Three planets push this carrier round, and it turns the gearhead's output shaft. Heights count forward from the face beside the planets.
- Planet axles: hardened rollers, 3 mm across and 11.8 long, 5.2 mm off centre, 120 degrees apart. They must reach at least 7.5 mm behind the face and may not stand proud in front.
- Planets: 8 mm wide, starting 0.1 mm behind the face.
- Shaft: 4.52 mm seat, 3.9 mm long, entering from the front up to a shoulder. Its first 1.2 mm are plain; the rest is knurled, 4.7 mm over the crests and 4.52 mm in the mean.
- An 8 mm thrust washer runs on the front face.
- The rear 0.3 mm turns inside a ring gear of 16.7 mm bore.
- Load: 2 N m at standstill, in either direction. Greased, up to 60 °C.
- Every gram counts, as the gearhead may weigh 40 g. 50,000 a year.

At 2 N m each axle takes 2000 / (3 x 5.2) = 128 N, centred 4.1 mm behind the face. Held only at one end, it levers in its hole, and the edge pressure exceeds 100 MPa. That would creep in a plastic, so the disc is 42CrMo4, turned from bar.

It is 4 mm thick. This covers the whole shaft seat and leaves 7.8 mm of axle behind the face, with the other end flush under the thrust washer. The axle holes are 2.98 mm, a heavy press for a 3 mm roller, with a chamfered mouth at the rear. The centre bore is 4.5 mm, 0.02 tight on the shaft's plain land, and the knurl behind that bites 0.1 mm deep.

The diameter of 16 mm clears the ring by 0.35 mm all round and keeps 1.3 mm of steel outside each axle. Three 3.5 mm holes between the axles take out 0.9 g.

CAD program (CadQuery, mm):

```python
"""Output carrier."""

from math import cos, radians, sin
import cadquery as cq

LEAD_IN = 0.3
EDGE_R = 0.2
SUN_TEETH = 12
RING_TEETH = 57  # round the planets
ORBIT_R = 5.2
CARRIER_T = 4
OUTPUT_AXLE_SEAT_D = 2.98
CARRIER_D = 16
LIGHTENING_D = 3.5
SEAT_D = 4.5
SEAT_MOUTH = 0.1


def polar(radius, angle):
    return radius * cos(radians(angle)), radius * sin(radians(angle))


def planet_angles():
    """A planet meshes only at whole steps: in this stage they are exactly 120 degrees apart."""
    steps = SUN_TEETH + RING_TEETH
    return [k * round(steps / 3) * 360 / steps for k in (0, 1, -1)]


def half_section(*points):
    """A closed outline of (radius, height) points, to revolve about z."""
    return cq.Workplane("XZ").polyline(points).close()


def bush_section(bore, outside, length, bore_chamfer, chamfer):
    r, big = bore / 2, outside / 2
    return half_section((r + bore_chamfer, 0), (big - chamfer, 0), (big, chamfer), (big, length - chamfer), (big - chamfer, length),
                        (r + bore_chamfer, length), (r, length - bore_chamfer), (r, bore_chamfer))


def axle_points(turn=0):
    """Points on a carrier's rear face at its axles."""
    return [polar(ORBIT_R, angle + turn) for angle in planet_angles()]


# Tough steel disc that takes the three output axles and is pressed on the shaft's knurl, lightened between the axles
result = (
    bush_section(SEAT_D, CARRIER_D, CARRIER_T, SEAT_MOUTH, LEAD_IN)
    .revolve(360, (0, 0, 0), (0, 1, 0))
    .faces("<Z").workplane(origin=(0, 0, 0))
    .pushPoints(axle_points())
    .cskHole(OUTPUT_AXLE_SEAT_D, OUTPUT_AXLE_SEAT_D + 2 * EDGE_R, 90)
    .pushPoints(axle_points(turn=60))
    .hole(LIGHTENING_D)
)
```
